Camera mast for a ball-playing tank, also the back support of a controller board. Datum: mast foot, z up; x forward from the hull's middle.

- Foot: x = -39.8 to -29.8; M3 screws from below at (-34.8, ±8 and ±24).
- Camera: 43 mm round, rear face centred at x = -1.5, z = 85, looking 30° down. Its magnet boss, 18.5 × 2.5 mm, needs an 18 × 2 mm steel disc behind it. A cradle takes two M3 screws parallel to the line of sight, 23 mm below it and 11.5 mm to each side.
- Controller behind x = -39.8, on 1.5 mm spacers: M3 at (y, z) = (24.1, 79), (19, 27), (-9, 27). Solder tails stick out 2.2 mm.
- A cage screws to the sides, y = ±30, at z = 34 and 87.
- Six wires pass through near z = 15.
- Load: 30 N rearward at z = 98.
- 20 a year.

The board wants a flat back and the camera a long reach forward, so I print the mast lying on its back, with a sleeve growing upward. Bending from the 30 N knock then runs along the PETG's layers.

Two posts, 8 mm wide and 6.3 mm deep, carry the load beside a 3.1 mm panel, and thicken to 10 mm at the foot. At z = 54 the moment is 30 × 44 = 1320 N mm. Even with 1.2 mm taken off both posts for solder-tail pockets, that is 19 MPa. The foot's inserts work harder: 2940 N mm over a 5 mm lever is about 147 N each.

The sleeve, 34.4 mm across, falls 8 degrees toward the camera. Two cheeks beneath bear it and hold the cradle's inserts. Its end is cut to the camera's back, with a recess for the steel disc. Windows lighten the panel, and the lower one passes the wires.

CAD program (CadQuery, mm):

```python
"""Sleeve mast. The upright that carries boards and cage, with the camera's sleeve on top; z = 0 stands on the carrier."""

import math
import cadquery as cq

FRAME_Z = 43
PLATE_T = 4
HULL_H = 25
HULL_Z = FRAME_Z + PLATE_T
DECK_Z = HULL_Z + HULL_H
PRINT_PLAY = 0.25
INSERT_D = 4
INSERT_HOLE = 6.5
CARRIER_T = 3
MAST_SCREWS = [(-34.8, y) for y in (24, 8, -8, -24)]
HEADER_PITCH = 2.54
UNO, UNO_TOP = (68.6, 53.3), 168  # Arduino Uno R3 outline, holes and headers
UNO_HOLES = ((14, 2.5), (66, 7.6), (66, 35.6))
UNO_HEADERS = ((27.9, 2.5, 8), (50.8, 2.5, 6), (18.8, 50.8, 10), (45.7, 50.8, 8))
UNO_USB_PINS = ((14.5, 20.5), (44.5, 48))  # the USB chip's programming pins, close beside the long header
UNO_TAILS = (*(((x - 0.5, x + (count - 1) * HEADER_PITCH + 0.5), (y - 0.5, y + 0.5)) for x, y, count in UNO_HEADERS),
             ((4.5, 12), (6, 9)), ((7, 9.5), (2.5, 4.5)), ((3, 5), (31.5, 32.5)), ((3, 5), (43.5, 44.5)), ((6.5, 9), (36.5, 40)),
             ((28, 61.5), (12, 13)), ((28, 61.5), (20, 21)), ((63, 66.5), (25, 31)), UNO_USB_PINS, ((16.5, 22.5), (25.5, 26.5)))
TAILS_RELIEF = 1.2
TAILS_MARGIN = 1
TAILS_LINK = (UNO_USB_PINS[0], (UNO_USB_PINS[1][1], UNO_TAILS[2][1][1]))  # the pocket under those pins opens into the header's
MAST_Z = DECK_Z + CARRIER_T
MAST_X, MAST_T, MAST_POST_T, MAST_Y, MAST_POST_Y, MAST_H = -39.8, 3.1, 6.3, 30, 22, 95
MAST_SILL, MAST_RIBS = (10, 9), ((22, 32), (57, 62))
MAST_WINDOWS = ((9, 21, 20), (36, 54, 16))
SLEEVE_D, SLEEVE_WALL, SLEEVE_L, SLEEVE_Z, SLEEVE_FALL = 34.4, 2.6, 42, 98, 8
CAMERA_X, CAMERA_Z, CAMERA_DIP = -1.5, 160, 30
CAMERA_D = 43
CAMERA_L = 21
CAMERA_BACK_D = 18.5
CAMERA_BACK = 2.5
KEEPER_D = 18
KEEPER_T = 2
CRADLE_SCREW = (-23, 11.5)
CAGE_SCREW_X, CAGE_SCREW_Z = MAST_X + MAST_POST_T / 2, (109, 162)


def block(xs, ys, zs):
    """A box between two x, two y and two z."""
    size = [abs(b - a) for a, b in (xs, ys, zs)]
    return cq.Workplane("XY").box(*size).translate((sum(xs) / 2, sum(ys) / 2, sum(zs) / 2))


def rod(d, plane, start, length, points=((0, 0),)):
    """Cylinders along a plane's normal, from a height above it."""
    return cq.Workplane(plane).workplane(offset=start).pushPoints(points).circle(d / 2).extrude(length)


def pair(x, y):
    return [(x, y), (x, -y)]


def camera_plane(z0=0):
    """The camera's rear face, with z along its line of sight and x toward its top."""
    a = math.radians(CAMERA_DIP)
    return cq.Plane((CAMERA_X, 0, CAMERA_Z - z0), (math.sin(a), 0, math.cos(a)), (math.cos(a), 0, -math.sin(a)))


UNO_SCREWS = [(UNO[1] / 2 - y, UNO_TOP - x) for x, y in UNO_HOLES]

a, bore = math.radians(SLEEVE_FALL), SLEEVE_D / 2 - SLEEVE_WALL
sleeve = cq.Plane((MAST_X, 0, SLEEVE_Z), (0, 1, 0), (math.cos(a), 0, -math.sin(a)))
seat = camera_plane(MAST_Z)

# one half of the upright, then its mirror image
gusset = (
    cq.Workplane("XZ", origin=(0, MAST_Y, 0))
    .polyline([(MAST_X, MAST_SILL[1]), (MAST_X + MAST_SILL[0], MAST_SILL[1]),
               (MAST_X + MAST_POST_T, MAST_WINDOWS[1][1]), (MAST_X, MAST_WINDOWS[1][1])])
    .close()
    .extrude(MAST_Y - MAST_POST_Y)
)
mast = (
    block((MAST_X, MAST_X + MAST_T), (0, MAST_Y), (0, MAST_H))
    .union(block((MAST_X, MAST_X + MAST_POST_T), (MAST_POST_Y, MAST_Y), (0, MAST_H)))
    .union(block((MAST_X, MAST_X + MAST_SILL[0]), (0, MAST_Y), (0, MAST_SILL[1])))
    .union(gusset)
)
for zs in MAST_RIBS:
    mast = mast.union(block((MAST_X, MAST_X + MAST_POST_T), (0, MAST_Y), zs))
for z0, z1, y in MAST_WINDOWS:
    mast = mast.cut(block((MAST_X, MAST_X + MAST_T), (0, y), (z0, z1)))
mast = mast.union(block((MAST_X, CAMERA_X), (CRADLE_SCREW[1] - INSERT_D, CRADLE_SCREW[1] + INSERT_D),
                        (MAST_RIBS[1][1], SLEEVE_Z - 5)))  # bears sleeve and cradle
mast = mast.mirror("XZ", union=True)

# sleeve, with a conical end to its bore
bore_end = cq.Solid.makeCone(bore, 1, bore - 1, sleeve.toWorldCoords((0, 0, 15)), sleeve.zDir)
mast = (
    mast.union(rod(SLEEVE_D, sleeve, -5, SLEEVE_L + 5))
    .cut(rod(2 * bore, sleeve, -5, 20))
    .cut(cq.Workplane(obj=bore_end))
    .cut(block((MAST_X - 10, MAST_X), (-MAST_Y, MAST_Y), (0, 2 * MAST_H)))
)

# camera seat, keeper recess and cradle screws
mast = (
    mast.cut(rod(2 * CAMERA_D, seat, -PRINT_PLAY, CAMERA_L))
    .cut(rod(CAMERA_BACK_D + 2 * PRINT_PLAY, seat, -CAMERA_BACK, CAMERA_BACK))
    .cut(rod(KEEPER_D + 0.3, seat, -CAMERA_BACK - KEEPER_T, KEEPER_T))
    .cut(rod(INSERT_D, seat, -PRINT_PLAY, -(INSERT_HOLE + 1), pair(*CRADLE_SCREW)))
)

mast = mast.cut(rod(INSERT_D, cq.Plane.XY(), 0, INSERT_HOLE + 1, MAST_SCREWS))

# Uno: relief for the solder tails, then the screw bosses
for (x0, x1), (y0, y1) in (*UNO_TAILS, TAILS_LINK):
    mast = mast.cut(block((MAST_X, MAST_X + TAILS_RELIEF),
                          (UNO[1] / 2 - y0 + TAILS_MARGIN, UNO[1] / 2 - y1 - TAILS_MARGIN),
                          (UNO_TOP - MAST_Z - x0 + TAILS_MARGIN, UNO_TOP - MAST_Z - x1 - TAILS_MARGIN)))
uno_points = [(y, z - MAST_Z) for y, z in UNO_SCREWS]
mast = (
    mast.union(rod(2 * INSERT_D, cq.Plane.YZ(), MAST_X, MAST_POST_T, uno_points))
    .cut(rod(INSERT_D, cq.Plane.YZ(), MAST_X, INSERT_HOLE + 0.5, uno_points))
)

# cage screws, from both sides
cage_points = [(CAGE_SCREW_X, z - MAST_Z) for z in CAGE_SCREW_Z]
for start in (-MAST_Y, MAST_POST_Y):
    mast = mast.cut(rod(2.3, cq.Plane.XZ(), start, MAST_Y - MAST_POST_Y, cage_points))

result = mast
```
